On a toy's solar motor this gear drives the first wheel of a reduction train: 36 teeth, module 0.5, 20° pressure angle, profile shift -0.3, running 11.5 mm from the motor's axis at a ratio of 3.6. Measured from the motor's front face, the plain 2.0 mm steel shaft ends at 9.4 mm, the motor's bearing boss at 1.7 mm, and the wheel's teeth lie between 6 and 8 mm. It turns at 3,600 rpm, dry, with 0.2 mN m at stall and up to 3 mN m when a child twists the toy's wheel; 100,000 are needed a year.

The ratio fixes ten teeth, few enough to be weak at the root. A profile shift of +0.3 thickens them, and the wheel's -0.3 keeps the centre distance at 11.5 mm.

Only 2 mm of face meshes, but the pinion is 5 mm long, because the shaft is plain and friction alone carries 3 mN m. The bore is 1.95 mm on a 2.0 mm shaft. Three V ribs reach further in, so it still grips if the bore comes out large. Between bore and tooth root 1 mm of wall remains.

Acetal runs dry against the wheel and is tough enough for the press fit. Teeth and bore are moulded in the same half of the tool, so they run true. Set flush with the shaft's end, the pinion clears the motor's boss by 2.7 mm.

CAD program (FreeCAD, mm):

```python
"""Motor pinion. Z = 0 is its end toward the motor, 4.4 mm from the motor's front face; Z points to the shaft's end."""

import math
import FreeCAD as App
import Part
from FreeCAD import Vector

CRUSH, RIB_ROOT = 0.2, 0.35  # acetal hubs are pressed on the steel shafts once, over V ribs
LEAD_IN = 0.3
FINE = 0.5  # module, 20 degree involute
MOTOR_TEETH = 10
SHIFT, BACKLASH = 0.3, 0.1
DEDENDUM = 1.35  # long fine teeth keep a contact ratio over 1 with all play taken up
PIN_D = 2
MOTOR_PINION_L, MOTOR_PINION_GRIP = 5, 0.05  # its ribs hold it where the bore comes out large


def hole_ribs(d, count, z0, z1, grip):
    """V ribs from a hole's mouth at z0 up to z1, spaced around a shaft of diameter d."""
    rows = [(z0 + LEAD_IN, RIB_ROOT - 0.1), (z0 + 3 * LEAD_IN, -grip / 2), (z1, -grip / 2)]
    sections = []
    for z, x in rows:
        root = (RIB_ROOT - x) * 0.8
        crest = Vector(d / 2 + x, 0, z)
        wall = d / 2 + RIB_ROOT
        sections.append(Part.makePolygon([crest, Vector(wall, -root, z), Vector(wall, root, z), crest]))
    rib = Part.makeLoft(sections, True, True)
    return [rib.rotated(Vector(0, 0, 0), Vector(0, 0, 1), angle) for angle in range(90, 450, 360 // count)]


def bore(z0, z1, d):
    """A shaft's hole: a chamfered mouth at z0, then a parallel seat that ends at z1."""
    throat, r = z0 + LEAD_IN, d / 2
    mouth = Part.makeCone(r + 0.2, r, LEAD_IN, Vector(0, 0, z0))
    return mouth.fuse(Part.makeCylinder(r, z1 - throat, Vector(0, 0, throat)))


def teeth(module, count, shift=0.0):
    """An involute gear's outline, with a tooth on +X."""
    pitch, pressure = module * count / 2, math.radians(20)
    base, root = pitch * math.cos(pressure), pitch - module * (DEDENDUM - shift)
    tip, start = pitch + module * (shift + 1), max(base, root)
    thickness = module * (math.pi / 2 + 2 * shift * math.tan(pressure)) - BACKLASH / 2

    def point(radius, side, tooth):
        roll = math.acos(min(base / radius, 1))
        half = thickness / (2 * pitch) + math.tan(pressure) - pressure - math.tan(roll) + roll
        angle = 2 * math.pi * tooth / count + side * half
        return Vector(radius * math.cos(angle), radius * math.sin(angle), 0)

    middle = (start + tip) / 2
    edges = []
    for k in range(count):
        edges += [
            Part.LineSegment(point(root, -1, k), point(start, -1, k)).toShape(),
            Part.Arc(point(start, -1, k), point(middle, -1, k), point(tip, -1, k)).toShape(),
            Part.LineSegment(point(tip, -1, k), point(tip, 1, k)).toShape(),
            Part.Arc(point(tip, 1, k), point(middle, 1, k), point(start, 1, k)).toShape(),
            Part.LineSegment(point(start, 1, k), point(root, 1, k)).toShape(),
            Part.LineSegment(point(root, 1, k), point(root, -1, k + 1)).toShape(),
        ]
    return Part.Face(Part.Wire(edges))


pinion = teeth(FINE, MOTOR_TEETH, SHIFT).extrude(Vector(0, 0, MOTOR_PINION_L))
pinion = pinion.cut(bore(0, MOTOR_PINION_L, PIN_D - MOTOR_PINION_GRIP))
pinion = pinion.multiFuse(hole_ribs(PIN_D, 3, 0, MOTOR_PINION_L, CRUSH)).removeSplitter()

result = pinion
Part.show(result)
```
